- Main beam of a lift carriage: it joins the two slides and carries the tote handler, which overhangs to the front. One a robot, 300 a year.
- Datum: the beam's middle, on its axis.
- Ends: welded to steel cheek plates whose inner faces are 882.8 mm apart.
- The handler hangs on two steel lugs, welded round the beam 246 to 252 from the middle.
- Above, the deck's underside is 41 over the axis.
- Behind, a camera is held by two M4 screws, 14 to each side of the middle and 28 below the axis.
- Below, a steel strike plate is welded under the middle: 70 along the beam, 6.35 thick, from 65 in front of the axis to 31 behind it. The lower buffer meets it 46 in front of the axis.
- Worst case: the carriage hits its lower buffer at mid-beam with 8.5 kN. The handler's inertia then twists each half, between lug and cheek, with 1.4 kN m.
- -10 to 40 °C, indoors.

Twist decides the section. A closed tube carries it well: 76.2 mm square with a 2.1 mm wall gives 1.4e6 / (2 x 74.1² x 2.1) = 61 MPa of shear. An open channel of the same size and wall would see over 4,000 MPa, so folding one from sheet is no option.

Bending comes second. If the handler's inertia all sits at the lugs, the moment is 4.25 kN x 0.249 m = 1.06 kN m, or 71 MPa at the tube's faces.

The tube's top is 38.1 mm over the axis and clears the deck by 3 mm, so this is about the largest section that fits.

S235 box tube is a stock size and welds to cheeks and lugs. It is sawn to length, tapped, and powder coated after welding. The only other features are the camera's two M4 threads. They get three turns in the wall, enough for a light camera.

The part in build123d (millimetres):

```python
"""Cross beam."""

from build123d import *

T6 = 6.35
ROLL_GAP = 0.3  # between a guide roller and its extruded track
COLUMN_U = 495
COLUMN_W = 56
COLUMN_IN = COLUMN_U - COLUMN_W / 2
SLIDE_T = 15.875
EDGE_ROLLER_D = 22
SLIDE_U = COLUMN_IN - ROLL_GAP - EDGE_ROLLER_D / 2
SLIDE_IN = SLIDE_U - SLIDE_T / 2
CROSS = 76.2
CROSS_WALL = 2.1
CROSS_Z = -50
CAMERA_SCREW_US = (-14, 14)
CAMERA_Z = -78
PX = (1, 0, 0)
PY = (0, 1, 0)
NY = (0, -1, 0)
PZ = (0, 0, 1)
CUT = Mode.SUBTRACT
ON_BASE = (Align.CENTER, Align.CENTER, Align.MIN)


def place(at=(0, 0, 0), axis=PZ, x=None):
    """The place of a piece whose own z points along axis."""
    return Location(Plane(at, x_dir=x or (PY if abs(axis[0]) > 0.9 else PX), z_dir=axis))


def outline(points):
    """A polygon through (x, y) or (x, y, corner radius)."""
    with BuildSketch() as sketch:
        Polygon(*[p[:2] for p in points], align=None)
        for radius in {p[2] for p in points if len(p) > 2 and p[2]}:
            corners = [Vector(p[:2]) for p in points if len(p) > 2 and p[2] == radius]
            fillet([v for v in sketch.vertices() if any((Vector(v) - c).length < 1e-4 for c in corners)], radius)
    return sketch.sketch


def along_x(sketch, x0, x1, mode=Mode.ADD):
    """Extrudes a sketch drawn in (y, z)."""
    extrude(Plane.YZ.offset(x0) * sketch, x1 - x0, dir=PX, mode=mode)


def rectangle(xs, ys, radius=0):
    return outline([(xs[0], ys[0], radius), (xs[1], ys[0], radius), (xs[1], ys[1], radius), (xs[0], ys[1], radius)])


def about(size, middle=0):
    return middle - size / 2, middle + size / 2


def rods(points, way, d, length, mode=Mode.ADD):
    with Locations(*[place(p, way) for p in points]):
        Cylinder(d / 2, length, align=ON_BASE, mode=mode)


def holes(points, way, d, depth):
    """Holes from each point along way. A tapped one has its thread's major diameter."""
    if points:
        rods(points, way, d, depth, CUT)


CROSS_HALF = SLIDE_IN - T6

with BuildPart() as beam:
    along_x(rectangle(about(CROSS), about(CROSS), 2 * CROSS_WALL), -CROSS_HALF, CROSS_HALF)
    along_x(rectangle(about(CROSS - 2 * CROSS_WALL), about(CROSS - 2 * CROSS_WALL), CROSS_WALL), -CROSS_HALF, CROSS_HALF, CUT)
    holes([(u, CROSS / 2, CAMERA_Z - CROSS_Z) for u in CAMERA_SCREW_US], NY, 4, CROSS_WALL)

result = beam.part
```
